Background: two opposed jaws hold a meal carton under a drone and swing outward to drop it. Positions are from the jaw's pivot axis, which lies level and parallel to the carton's wall.

- Pivot: 4 mm steel pin between two bracket ears, 72.6 mm apart inside. The bracket's plate is 21 mm above.
- Drive: a link 5 mm thick, on a 4 mm pin, 3 mm toward the carton and 15.5 mm up, in the middle.
- Carton wall: 1 mm card, its outer face 11 mm inward. It has a slot 52 mm wide and 14 mm high, whose upper edge is 41 mm down.
- The carton may sit up to 10 mm sideways of centre when loaded.
- Load: up to 75 N downward on one jaw. The carton must not shake off.
- Opening: 49° outward; the carton must then slide free.
- Rain, -15 to 45 °C. Yearly need: 1,000.

The carton hangs by its slot's upper edge, so the jaw ends in a tongue whose top is 41 mm below the pivot. Its tip is 30 mm wide; in a 52 mm slot it finds its way even 10 mm off centre. Behind the wall a 2 mm lip stops the card from shaking off. The lip's ramp is 20°, so with the jaw open by 49° it slopes 29° down and the card slides away.

A plate joins tongue and pivot, 2.8 mm thick where it is upright and 2.4 mm where it slopes toward the carton. At the top of this slope, below the pivot, 75 N x 15.1 mm bends its 72 mm wide part with 16 MPa, which is little for PA6-GF30. Injection moulding forms plate, tongue and knuckles together.

Plate and side knuckles are at most 72 mm wide, which leaves 0.3 mm at each ear. A fork with a 6 mm gap takes the link. All eyes are drilled to 4.1 mm after moulding, because draft and shrinkage would leave the two pin lines out of true.

CAD program (build123d, mm):

```python
"""Jaw."""

import math
from functools import cache
from build123d import *

JAW_W = 72
TAB_W = 48
JAW_T = 2.8
JAW_FACE, TAB_FACE, TONGUE_TIP, TONGUE_DROP = 2.6, -10, -26, 41  # from the pivot
TONGUE_T, TONGUE_W, TONGUE_LIP, LIP_ANGLE = 3.2, 30, 2, 20  # its narrow tip finds a slot 10 aside; its lip hooks behind the wall, and slopes 29 deg down when open
JAW_EYE, KNUCKLE_R, KNUCKLE_W, FORK_GAP, FORK_W = (-3, 15.5), 4.4, 4.4, 6, 14
PIN_HOLE = 4.1


def tan(degrees):
    return math.tan(math.radians(degrees))


def mirrored(corners):
    """A whole outline from the corners of its left half, given from rear to front."""
    return [*corners, *((x, -y, r) for x, y, r in reversed(corners))][::-1]


def rounded(corners, z=0):
    """A face through corners (x, y, radius)."""
    points, ends = [Vector(x, y, z) for x, y, _ in corners], []
    for k, (point, (*_, radius)) in enumerate(zip(points, corners)):
        back, on = (points[k - 1] - point).normalized(), (points[(k + 1) % len(points)] - point).normalized()
        half = math.acos(back.dot(on)) / 2
        run = radius / math.tan(half)
        ends.append((point + back * run, point + (back + on).normalized() * (radius / math.sin(half) - radius), point + on * run))
    arcs = [Edge.make_three_point_arc(*end) for end in ends if (end[0] - end[2]).length > 1e-6]
    lines = [Edge.make_line(ends[k - 1][2], end[0]) for k, end in enumerate(ends) if (ends[k - 1][2] - end[0]).length > 1e-6]
    return Face(Wire(arcs + lines))


def jaw_line(out):
    """The jaw's plate from top to bottom, so far out from its inner face."""
    return [(JAW_FACE + out, 17), (JAW_FACE + out, -9), (TAB_FACE + out + 0.3, -30), (TAB_FACE + out, -TONGUE_DROP - TONGUE_T - 0.3)]


def tongue_top():
    """From the tip over the lip to the tab."""
    crest, land = TONGUE_LIP - TONGUE_DROP, TONGUE_TIP + 2
    return [(TONGUE_TIP, crest), (land, crest), (land + TONGUE_LIP / tan(LIP_ANGLE), -TONGUE_DROP), (TAB_FACE + 1, -TONGUE_DROP)]


def tongue():
    low = -TONGUE_DROP - TONGUE_T
    with BuildPart() as piece:
        with BuildSketch(Plane.XZ):
            Polygon((TAB_FACE + 1, low - 0.2), *tongue_top()[::-1], (TONGUE_TIP, low + TONGUE_LIP), (TONGUE_TIP + 6, low), align=None)
        extrude(amount=TAB_W / 2, both=True)
        with BuildSketch():
            add(rounded(mirrored([(TONGUE_TIP, TONGUE_W / 2, 0), (TAB_FACE - 4, TAB_W / 2 - 0.6, 0), (TAB_FACE + 1, TAB_W / 2 - 0.5, 0)])))
        extrude(amount=2 * TONGUE_DROP, both=True, mode=Mode.INTERSECT)
    return piece.part


@cache
def jaw_moulding():
    """The pivot is the y axis; +x points away from the carton."""
    root = JAW_FACE + 1

    def cheek(y, wide, x, z, low, high):
        reach = root - x + KNUCKLE_R
        side = [(root, low, 0), (root, high, 0), (x - KNUCKLE_R, z + KNUCKLE_R, KNUCKLE_R - 0.4), (x - KNUCKLE_R, z - KNUCKLE_R, KNUCKLE_R - 0.4)]
        plan = Wire.make_polygon([(root, y - wide / 2), (root, y + wide / 2), (root - reach, y + wide / 2 - 0.12), (root - reach, y - wide / 2 + 0.12)])
        return Solid.extrude(Plane.XZ.offset(-JAW_W) * rounded(side), (0, -2 * JAW_W, 0)) & Solid.extrude(Pos(0, 0, -30) * Face(plan), (0, 0, 60))

    with BuildPart() as jaw:
        with BuildSketch(Plane.XZ):
            Polygon(*jaw_line(0), *jaw_line(JAW_T)[::-1], align=None)
        extrude(amount=JAW_W / 2, both=True)
        with BuildSketch(Plane.YZ):
            add(rounded([(side * y, z, r) for side in (1, -1) for y, z, r in [(TAB_W / 2, -60, 0), (TAB_W / 2, -27, 2), (JAW_W / 2 - 1, -23, 3), (JAW_W / 2, -9, 0), (JAW_W / 2, 13, 3), (12, 13, 0), (9, 17, 0)][::side]]))
        extrude(amount=30, both=True, mode=Mode.INTERSECT)
        add(tongue())
        for side in (-1, 1):
            add(cheek(side * (JAW_W - KNUCKLE_W - 0.2) / 2, KNUCKLE_W, 0, 0, -8, 8))
            add(cheek(side * (FORK_GAP + FORK_W) / 4, (FORK_W - FORK_GAP) / 2, *JAW_EYE, 4, JAW_EYE[1] + KNUCKLE_R + 0.3))
    return jaw.part


@cache
def make_jaw():
    with BuildPart() as jaw:
        add(jaw_moulding())
        Cylinder(PIN_HOLE / 2, JAW_W, rotation=(90, 0, 0), mode=Mode.SUBTRACT)
        with Locations((JAW_EYE[0], 0, JAW_EYE[1])):
            Cylinder(PIN_HOLE / 2, JAW_W, rotation=(90, 0, 0), mode=Mode.SUBTRACT)
    return jaw.part


result = make_jaw()
```
